A 6 mm coreless motor drives the first wheel of a servo's gear train, and we need the pinion for its shaft. Take the motor's front face as datum. The plain shaft is 0.8 mm across and ends at 1.95; a bearing nose fills the first 0.6.

The wheel has 34 teeth of module 0.15, 20° pressure angle, shifted in by 0.35 modules. It lies between 1.0 and 1.5, with its axis 3.375 mm away. Motor and pinion are fitted together through a 2.21 mm hole. The teeth then slide into mesh endwise.

The motor stalls at 0.75 mN m and runs at 29,000 rpm, reversing constantly. There is no room for a screw or key. Our finest hob is module 0.3. 30,000 a year.

At 3.375 mm centres a 34-tooth wheel leaves 11 teeth for the pinion. They must be shifted outwards or they would be undercut. The tips then measure 2.05 mm and pass the 2.21 mm hole.

Only a press fit is left to hold it. The bore is 0.785 mm on a 0.8 mm shaft, a stretch of 1.9%, in a rim just 0.29 mm thick under the teeth. Brass can yield that far, where a hardened rim could crack. The press swells the teeth, so they are cut with a shift of 0.33 and end near the 0.35 that the wheel expects.

Brass also comes as drawn pinion wire, so nothing needs hobbing: each piece is turned, drilled, parted and reamed. At stall a tooth carries 0.75 / 0.825 = 0.9 N, little for brass.

The pinion is 1.2 mm long. It covers the wheel's face with room at both ends. Chamfers ease the shaft in and the teeth into mesh.

The model, in CadQuery:

```python
"""Motor pinion. Of brass, whose rim bears the stretch of the press fit.

Its lower end lies on z = 0, which is 0.75 above the motor's front face; its upper end is flush with the shaft's.
"""

from math import acos, asin, cos, hypot, pi, radians, sin, sqrt, tan
import cadquery as cq

MODULE = 0.15
PRESSURE_ANGLE = 20
BACKLASH = 0.01
MOTOR_SHIFT = 0.33  # the press fit swells the motor's pinion to the full shift
ROOT_FILLET = 0.38  # times the module
MOTOR_TEETH = 11
PRESS = 0.015
LEAD_IN = 0.1
MOTOR_SHAFT_D = 0.8
MOTOR_PINION_L = 1.2


def mouth(x, z, d, way, size=LEAD_IN):
    """The lead-in of a hole that starts at height z and runs up (1) or down (-1)."""
    return cq.Solid.makeCone(d / 2 + size, d / 2, size, cq.Vector(x, 0, z), cq.Vector(0, 0, way))


def tip_d(module, teeth, shift):
    return module * (teeth + 2 + 2 * shift)


def gear_outline(module, teeth, shift):
    """Involute teeth, the first on +x. Under the base circle the flank runs radially into the root's fillet."""
    alpha = radians(PRESSURE_ANGLE)
    base_r = module * teeth / 2 * cos(alpha)
    tip_r = tip_d(module, teeth, shift) / 2
    root_r = module * (teeth - 2.5 + 2 * shift) / 2
    end = sqrt(tip_r**2 - base_r**2)
    flank = [hypot(base_r, end * k / 4) for k in range(5)]
    fillet_r = ROOT_FILLET * module
    blend_r, blend_angle = sqrt(root_r * (root_r + 2 * fillet_r)), asin(fillet_r / (root_r + fillet_r))

    def point(r, tooth, side, further=0.0):
        roll = acos(min(base_r / r, 1))
        half = (pi / 2 + 2 * shift * tan(alpha) - BACKLASH / module) / teeth + tan(alpha) - alpha - tan(roll) + roll
        angle = 2 * pi * tooth / teeth + side * (half + further)
        return r * cos(angle), r * sin(angle)

    outline = cq.Workplane("XY").moveTo(*point(flank[4], 0, -1))
    for k in range(teeth):
        outline = (
            outline
            # tip, and down the flank
            .threePointArc(point(tip_r, k, 0), point(flank[4], k, 1))
            .threePointArc(point(flank[3], k, 1), point(flank[2], k, 1))
            .threePointArc(point(flank[1], k, 1), point(flank[0], k, 1))
            .lineTo(*point(blend_r, k, 1))
            # root with its two fillets
            .tangentArcPoint(point(root_r, k, 1, blend_angle), relative=False)
            .threePointArc(point(root_r, k + 0.5, 0), point(root_r, k + 1, -1, blend_angle))
            .tangentArcPoint(point(blend_r, k + 1, -1), relative=False)
            # up the next tooth's flank
            .lineTo(*point(flank[0], k + 1, -1))
            .threePointArc(point(flank[1], k + 1, -1), point(flank[2], k + 1, -1))
            .threePointArc(point(flank[3], k + 1, -1), point(flank[4], k + 1, -1))
        )
    return outline.close()


def tooth_lead_in(tip, z, way, size=LEAD_IN):
    """The ring that chamfers teeth which end at height z and run up (1) or down (-1) from it."""
    return (
        cq.Workplane("XZ")
        .polyline([(tip / 2 - size, z), (tip / 2 + size, z), (tip / 2 + size, z + 2 * size * way)])
        .close()
        .revolve(360, (0, 0, 0), (0, 1, 0))
    )


result = (
    gear_outline(MODULE, MOTOR_TEETH, MOTOR_SHIFT)
    .extrude(MOTOR_PINION_L)
    .cut(tooth_lead_in(tip_d(MODULE, MOTOR_TEETH, MOTOR_SHIFT), MOTOR_PINION_L, -1))
    .faces("<Z")
    .workplane(origin=(0, 0, 0))
    .hole(MOTOR_SHAFT_D - PRESS)
    .cut(cq.Workplane(obj=mouth(0, 0, MOTOR_SHAFT_D - PRESS, 1)))
)
```
